A round glass mirror, 66 mm across and 2 mm thick, sits in the lid of a pocket compass, and this part keeps it there if its glue lets go. The lid's recess is about 66.5 mm across at the mirror's face, and a groove 67.2 mm across and 0.9 mm high begins at that face. No more than 1 mm of the mirror's edge may be covered, jolts of 20 g on the 17 g mirror push with 3.3 N, and the lid closes over a magnetic needle. It goes in from the open side, 4,000 times a year.

A split ring that springs into the groove needs no screws and goes in from the open side. Phosphor bronze is springy and non-magnetic, and flat wire coiled on edge wastes nothing.

The wire is 0.8 mm thick, so it enters the 0.9 mm groove with 0.1 mm to spare. It is 1.4 mm wide. With its outside at the groove's 67.2 mm, its inside is at 64.4 mm, which laps the mirror by 0.8 mm and stays within the 1 mm allowed.

To pass the recess the ring must close by about 0.7 mm from its diameter in the groove, or 2.2 mm round its edge. I leave a gap of 15°, which is 8.8 mm there, so the ends don't meet on the way in. A ring coiled to the groove's own size would not press outward, and one coiled slightly small would sit loose. So its free outside is 69 mm, 1.8 mm more than the groove, and the same length of wire then leaves a gap of 24°. The program draws it in this free state. It closes by about 2.5 mm on the diameter to pass the recess, and its ends still stay over 6 mm apart. The wire is blackened against glare beside the mirror.

The part in CadQuery (millimetres):

```python
"""Mirror ring, drawn free."""

import cadquery as cq

GROOVE_R = 33.6
MIRROR_CLIP_W = 1.4
CLIP_T = 0.8
CLIP_ARC = 345  # in the groove
FREE_R = 34.5  # larger than the groove, so that the ring presses outward in it

width = MIRROR_CLIP_W
free_arc = CLIP_ARC * (GROOVE_R - width / 2) / (FREE_R - width / 2)  # the same length of wire

ring = (
    cq.Workplane("XZ")
    .moveTo(FREE_R - width, 0)
    .rect(width, CLIP_T, centered=False)
    .revolve(free_arc, (0, 0, 0), (0, 1, 0))
)

result = ring
```
